- Lets air into the first bellows of a finger actuator and closes its rear end.
- All positions are measured back from the bellows' last fold, along its axis.
- Bellows neck: soft plastic, 0.42 mm wall, ends at 8.4 mm. Bore 9.4 mm, widening to 10.7 mm from 0.7 to 2.1 and from 3.7 to 5.9 mm.
- Holder: a round 11.5 mm seat from 0.25 to 20.25 mm, open at one side, where its mouth is 10.4 mm wide. A half-ring rib at its middle, 1.4 mm thick and 10 mm inside, stops the part from sliding.
- Air tube: soft polyurethane, 6 × 3 mm, arriving from behind and pushed on last, with the part in its holder. Little room for a fitting behind the holder.
- 150 kPa at most, 70 kPa suction; 23 N push, 11 N pull.
- Assemblers need to see that the tube is home.
- Make 50,000 a year.

With little room behind the holder, I put the tube's barb inside it. The tube passes through a 16 mm flange by a 6.3 mm guide and onto a barb 6.5 mm long. Windows on both sides of the barb show that it is home. The two cheeks between them stand 6.6 mm apart. Over the 4.2 mm crest the tube swells to about 6.7 mm, so they pinch it just where it would slip.

Windows that faced up and down, from 13.8 to 20.3 mm, would lie under the holder, which reaches to 20.25 mm, and the assembler couldn't see the tube. These face sideways, so that one of them, 6.6 mm wide, looks out of the holder's 10.4 mm mouth. The neck is round and doesn't set this: the assembler must turn the part that way when pressing it on.

The front is a spigot for the neck. Its 9.9 mm shank stretches the 9.4 mm bore by 5% and seals; the 10.5 mm crest sits in the wide ring beyond it. Pressure pushes the neck against a collar, so only suction pulls at the crest. Between two collars a 9.9 mm waist, 1.7 mm long, takes the holder's rib.

It is PP, injection moulded lying down: the mould halves form the barb through the windows, and two slides meet in the bore. The narrowest bore is 1.26 mm.

CAD program (build123d, mm):

```python
"""Inlet. The flange of an actuator. Its spigot takes the bellows' neck; of the windows on both sides of the barb, one faces the holder's open side and shows the tube home."""

from build123d import *

DRAFT = 1
PLAY = 0.1
BARB_D, BARB_CREST, BARB_TIP, BARB_LENGTH, BARB_BORE = 3.5, 4.2, 2.9, 6.5, 1.4  # the tip starts in the tube's bore, the crest opens it by 40%
BARB_CONE = 3
CUFF_D = 11.5
NECK_END = 8.4
SPIGOT_D, SPIGOT_CREST, SPIGOT_TIP, SPIGOT_LENGTH, SPIGOT_BORE = 9.9, 10.5, 9, 6.2, 7.6
COLLAR_END = 9.4
FLANGE_D, FLANGE_THICK = 16, 2.6
GUIDE_D, CAGE_WIDTH = 6.3, 6.6  # the tube passes through the flange onto a barb between two cheeks, which pinch it at the crest
ANCHOR_LENGTH = 20
END_PLAY = 0.25
WAIST_D = 9.9
STATION = ANCHOR_LENGTH + 2 * END_PLAY


def barb_rows(d, crest, tip, length):
    """(distance from the root, radius) of a tube barb."""
    return [(0, d / 2), (length - BARB_CONE - 0.2, d / 2), (length - BARB_CONE, crest / 2), (length, tip / 2)]


def round_section(rows):
    """Half of a piece that is round about y, from its corners (y, radius)."""
    return Face(Wire.make_polygon([(r, y, 0) for y, r in rows]))


SPIGOT_END = NECK_END - SPIGOT_LENGTH
SPIGOT = [*[(NECK_END - s, r) for s, r in barb_rows(SPIGOT_D, SPIGOT_CREST, SPIGOT_TIP, SPIGOT_LENGTH)[::-1]],
          (NECK_END, CUFF_D / 2), (COLLAR_END, CUFF_D / 2), (COLLAR_END, WAIST_D / 2)]


def spigot_room(*bore):
    """The bore through a spigot, and what lies behind it."""
    with BuildPart() as room:
        revolve(round_section([(SPIGOT_END, 0), (SPIGOT_END, SPIGOT_BORE / 2), *bore, (bore[-1][0], 0)]), Axis.Y)
    return room.part


INLET_FACE = STATION + FLANGE_THICK
NIPPLE_TIP = STATION - 2 * PLAY
NIPPLE_ROOT = NIPPLE_TIP - BARB_LENGTH


def inlet_rooms():
    """The spigot's bore up to the barb, and the guide in the flange with the barb's own bore."""
    meet = (NIPPLE_ROOT - 1.5, BARB_BORE / 2)
    with BuildPart() as guide:
        revolve(round_section([(meet[0], 0), (meet[0], BARB_BORE / 2 - 0.07), (NIPPLE_TIP, BARB_BORE / 2), (NIPPLE_TIP, GUIDE_D / 2), (INLET_FACE - 0.5, GUIDE_D / 2),
                               (INLET_FACE, GUIDE_D / 2 + 0.5), (INLET_FACE, 0)]), Axis.Y)
    return spigot_room((meet[0] - 0.6, SPIGOT_BORE / 2 - 0.1), (meet[0], SPIGOT_BORE / 2 - 0.7)), guide.part


body = [*SPIGOT, *[(STATION - s, r) for s, r in SPIGOT[:-3:-1]], (STATION, CUFF_D / 2), (STATION + 0.1, FLANGE_D / 2), (INLET_FACE - 0.8, FLANGE_D / 2), (INLET_FACE, GUIDE_D / 2 + 0.5)]
barb = [(NIPPLE_ROOT + s, r) for s, r in barb_rows(BARB_D, BARB_CREST, BARB_TIP, BARB_LENGTH)]
with BuildPart() as inlet:
    revolve(round_section([(SPIGOT_END, 0), *body, (INLET_FACE, 0)]), Axis.Y)
    fillet(inlet.edges().filter_by(GeomType.CIRCLE).group_by(SortBy.RADIUS)[-1], 0.7)
    with BuildSketch():
        with Locations((0, (NIPPLE_ROOT + NIPPLE_TIP) / 2)):
            Rectangle(CAGE_WIDTH, BARB_LENGTH)
    extrude(amount=CUFF_D / 2 + PLAY, both=True, taper=-DRAFT, mode=Mode.SUBTRACT)
    revolve(round_section([(NIPPLE_ROOT - 1, 0), (NIPPLE_ROOT - 1, BARB_D / 2), *barb[1:], (NIPPLE_TIP, 0)]), Axis.Y)
    add(inlet_rooms(), mode=Mode.SUBTRACT)

result = Rot(0, 90, 0) * inlet.part  # the windows face sideways, one of them to the holder's open side
```
